The rear end of a sloping boom touches down on a horizontal bar, and the load at the boom's far end tries to lift it off. This part holds it down from the side, where both 50 mm slotted profiles are flush. Zero is the point where the boom's lower corner meets the bar's top; measure forward and up. The bar's nearer slot runs 12.5 mm below its top. The boom rises forward at 20°, propped by a strut 419 mm forward of zero, and its nearer slot runs 12.5 mm above its lower face. Both slots take M6 slot nuts. The boom's end pulls up with as much as 420 N and pushes back along the bar with 310 N. It is damp where this works, and 30 are needed a year.

I use the nearest slot of each profile, which keeps the piece small: 55 × 66 mm, laser-cut from 5 mm 6061 sheet. Two 6.6 mm holes lie on the bar's slot, 15 and 40 mm forward. The other two lie on the boom's slot, 14.5 and 39.9 mm forward and 18.6 and 27.8 mm up. That pair follows the 20° slope, but the play round its screws leaves 1.3° either way, so the strut sets the boom's angle.

The upward pull bears on the flanks of the bar's slot. The backward push runs along that slot, and there only the clamping of the screws holds it.

Together the two forces are 520 N. They act in the middle of the profiles, 27.5 mm from the middle of the plate. If nothing else keeps the boom from tilting sideways, the 420 N bends the plate with 11.6 N·m. On the 41.8 mm of width left beside a pair of holes that is 66 MPa. With the direct load and the twist from the push it stays under 100 MPa, and 6061-T6 yields at 240 MPa, so 5 mm is enough. The plate is tumbled and anodised.

CAD program (CadQuery, mm):

```python
"""Heel plate. X runs backward and Y up; the brief's zero lies at X 1112, Y 1685."""

import math
import cadquery as cq

BAR, GRID = 50, 25
HALF, SLOT_AT = BAR / 2, GRID / 2
PLATE_T = 5
TOP_Z = 1610
ROOF_Z = TOP_Z + HALF
BOOM_SLOPE = 20
BOOM_FOOT_Y = 1112
SLEEPER_Z = ROOF_Z + HALF

CLEAR = {3: 3.4, 4: 4.5, 5: 5.5, 6: 6.6, 8: 9}

BOOM_WAY, BOOM_UP = (
    cq.Vector(math.cos(math.radians(turn - BOOM_SLOPE)), math.sin(math.radians(turn - BOOM_SLOPE)))
    for turn in (180, 90)
)


def on_boom(along, up=0.0):
    return cq.Vector(BOOM_FOOT_Y, SLEEPER_Z + HALF) + BOOM_WAY * along + BOOM_UP * (HALF + up)


HEEL_HOLES = [
    *(cq.Vector(BOOM_FOOT_Y - back, SLEEPER_Z + SLOT_AT) for back in (15, 40)),
    *(on_boom(along, -SLOT_AT) for along in (20, 47)),
]


def make_heel_plate():
    return (
        cq.Workplane("XY", origin=(BOOM_FOOT_Y - 55, SLEEPER_Z, 0))
        .box(55, 66, PLATE_T, centered=False)
        .edges("|Z")
        .fillet(2)
        .faces(">Z")
        .workplane(origin=(0, 0, 0))
        .pushPoints(HEEL_HOLES)
        .hole(CLEAR[6])
    )


result = make_heel_plate()
```
